A robot's base joint turns a little more than a full circle, so its end stop has to move. A tab on the turning ring pushes this loose piece along a straight rail until it meets a rubber-like buffer, 86 mm from the middle on either side.

Heights are from the floor it slides on. The rail forms a way 81 mm wide and 25 high. Above that, a lip from 25 to 35 leaves a slot 51 wide. The tab sweeps past between 52 and 70, and meets the piece at a different angle at each end. The piece must not tip out or jam.

The worst push is 42 kN, from the drive's peak torque. It works dry, in dust, and moves only near the ends of travel. Quantity: 1,500 a year.

Because the tab arrives at changing angles, a round piece is best: it offers the same face whichever way it has turned, and it cannot be fitted wrongly. That makes it a simple turned part.

The foot is Ø80 and 24.5 high, which leaves 1 mm across the way and 0.5 under the lip. The lip holds it down when the tab pushes high up. The pin is Ø50 in the 51 mm slot and ends at 70, level with the tab's top, so the tab bears over 17 of its 18 mm, up to the chamfer.

The pin's root is the weak section. The push acts at about 61, or 36.5 above the foot: 42,000 × 36.5 / 12,270 mm³ = 125 MPa. 42CrMo4 carries that with room for a blow. The edges have 1 mm chamfers. Blackening adds no thickness that would take up the play.

The model, in CadQuery:

```python
"""Stop dog."""

import cadquery as cq

DOG_FOOT = (80, 24.5)
DOG_PIN = (50, 70)
EDGE = 1

dog = (
    cq.Workplane("XY")
    .circle(DOG_FOOT[0] / 2)
    .extrude(DOG_FOOT[1])
    .edges("%CIRCLE")
    .chamfer(EDGE)
    .faces(">Z")
    .workplane()
    .circle(DOG_PIN[0] / 2)
    .extrude(DOG_PIN[1] - DOG_FOOT[1])
    .faces(">Z")
    .edges()
    .chamfer(EDGE)
)

result = dog
```
